Each arm of a lifter's steering handle ends in a part that drops over an upright pin and is clamped there; 800 are needed a year. The pin's shoulder is the datum: below it the pin is 15 mm thick and free for 40 mm, and above it an M12 thread rises 17 mm for a 0.5 mm washer of 24 mm diameter and a ring nut 12 mm deep. The arm, a 20 mm tube with a 2 mm wall, is welded on; its centre line meets the pin's axis 14 mm below the shoulder and rises at 25°. Someone leaning on one end of the handle can put 100 N m on one pin. The welded handle is zinc plated in a bath that must be able to leave the tube.

A closed-top sleeve suits this pin: the nut clamps its roof onto the shoulder, and the bore below takes the tilting. I turn it from 24 mm bright bar in S355, which matches the washer and leaves a 4.25 mm wall to weld the tube to.

The bore is 15.5 mm and 28 deep, so the sleeve slides on with 0.5 mm of play. Over that depth, 100 N m becomes a pair of forces of about 3.6 kN. The roof is 4 mm thick with a 12.5 mm hole; with washer and nut it uses 16.5 of the thread's 17 mm.

A 5 mm cross hole, 11 mm below the shoulder, opens from the bore into the tube and lets the plating bath out. The bore is drilled from the foot, its end is bored flat to seat on the shoulder, and the piece is parted off at 32 mm, with edges broken by 0.4.

The part in build123d (millimetres):

```python
"""Handle sleeve. The ring nut clamps its roof on the pin's shoulder; the cross hole lets the plating bath out of the tube.

Z points up from the sleeve's foot, 28 mm below the pin's shoulder. PIN_SHOULDER and SLEEVE_FOOT are heights on the whole lifter; only their difference counts here.
"""

from build123d import *

PIN_D = 15
PIN_M = 12
PIN_SHOULDER = 279
SLEEVE_D, SLEEVE_FOOT, SLEEVE_LENGTH, SLEEVE_EDGE = 24, 251, 32, 0.4
SLEEVE_PLAY, SLEEVE_VENT, VENT_HEIGHT = 0.5, 5, 17
DOWN = (0, 0, -1)
BACK = (0, 1, 0)
ON = (Align.CENTER, Align.CENTER, Align.MIN)


def rod(d, z0, z1, on=Plane.XY):
    """A cylinder from z0 to z1 along the normal of a plane."""
    return Solid.make_cylinder(d / 2, z1 - z0, on.offset(z0))


with BuildPart() as part:
    Cylinder(SLEEVE_D / 2, SLEEVE_LENGTH, align=ON)
    chamfer(part.edges().filter_by(GeomType.CIRCLE), SLEEVE_EDGE)
    with Locations(Plane((0, 0, 0), z_dir=DOWN)):
        CounterBoreHole((PIN_M + SLEEVE_PLAY) / 2, (PIN_D + SLEEVE_PLAY) / 2, PIN_SHOULDER - SLEEVE_FOOT)
    add(rod(SLEEVE_VENT, 0, SLEEVE_D, Plane((0, 0, VENT_HEIGHT), z_dir=BACK)), mode=Mode.SUBTRACT)

result = part.part
```
